Each of the 12 slots in a 230 V motor's armature needs insulation between its 72 wires of 0.69 mm and the iron, which comes to 2.4 million pieces a year. Measured from the shaft axis, the slot runs from 13 to 22.6 mm radius and widens from 4 to 9.1 mm, with corner radii of 0.7 and 0.5 mm; wire enters through a 2.4 mm mouth, which a wedge 7.9 mm wide and 0.35 mm thick then closes from inside. The core is 37 mm long with a 1.5 mm insulating plate of the same slot shape on each end, and the winding runs hot, is soaked in resin and turns at up to 25,300 rpm.

What matters here is keeping wire off iron without using up the slot. Aramid paper stands the heat of the winding and the resin cure, and at 0.18 mm it takes only 0.36 mm from the 4 mm width at the slot's floor. The blanks are die cut and folded to the slot's outline.

The paper does not stop at the upper corners. It turns in under both tooth tips as far as the edge of the mouth, and the wedge presses against these lips from below. A leakage path from the wire must then go round the wedge's edge and back along the lip, 0.35 + 2.75 = 3.1 mm, before it meets bare iron. The lips end at the mouth, so its full 2.4 mm stays open for winding.

At 42 mm long, the liner stands 2.5 mm out of each end of the core. That is 1 mm beyond the end plates, so the wire bends over paper and not over the plate's edge.

CAD program (FreeCAD, mm):

```python
"""Armature liner."""

import math

import FreeCAD as App
import Part
from FreeCAD import Vector

STACK = 37
PAPER = 0.18
LINER_OUT = 2.5
SLOT_MOUTH = 2.4
SLOT_TOP = 22.6
SLOT_FLOOR = 13
ROTOR_SLOT = [(SLOT_TOP, 4.55, 0.5), (SLOT_FLOOR, 2, 0.7), (SLOT_FLOOR, -2, 0.7), (SLOT_TOP, -4.55, 0.5)]
ROTOR_LINER = [(SLOT_TOP, SLOT_MOUTH / 2), *ROTOR_SLOT, (SLOT_TOP, -SLOT_MOUTH / 2)]  # its lips line the tooth tips and lap the wedge: 3 of creepage


def rounded_line(corners, inset):
    """The edges of a line from (x, y) through left turns (x, y, radius) to (x, y), moved left by inset."""
    points = [Vector(c[0], c[1], 0) for c in corners]

    def moved_end(point, along):
        return point + Vector(-along.y, along.x, 0).normalize() * inset

    edges = []
    start = moved_end(points[0], points[1] - points[0])
    for i in range(1, len(corners) - 1):
        corner, radius = points[i], corners[i][2]
        back = (points[i - 1] - corner).normalize()
        ahead = (points[i + 1] - corner).normalize()
        inward = (back + ahead).normalize()
        half = back.getAngle(ahead) / 2
        center = corner + inward * (radius / math.sin(half))
        reach = radius / math.tan(half)
        scale = (radius - inset) / radius
        arc_start = center + (corner + back * reach - center) * scale
        arc_mid = center - inward * (radius - inset)
        arc_end = center + (corner + ahead * reach - center) * scale
        edges.append(Part.LineSegment(start, arc_start).toShape())
        edges.append(Part.Arc(arc_start, arc_mid, arc_end).toShape())
        start = arc_end
    end = moved_end(points[-1], points[-1] - points[-2])
    edges.append(Part.LineSegment(start, end).toShape())
    return edges


def folded(corners, thick):
    """The section of a bent strip, whose material lies left of the line."""
    outer = rounded_line(corners, 0)
    inner = rounded_line(corners, thick)
    first = Part.LineSegment(inner[0].Vertexes[0].Point, outer[0].Vertexes[0].Point).toShape()
    last = Part.LineSegment(outer[-1].Vertexes[-1].Point, inner[-1].Vertexes[-1].Point).toShape()
    return Part.Face(Part.Wire(outer + [last] + inner[::-1] + [first]))


slot = ROTOR_LINER
thick = PAPER

liner = folded(slot, thick).extrude(Vector(0, 0, STACK + 2 * LINER_OUT))

result = liner
Part.show(result)
```
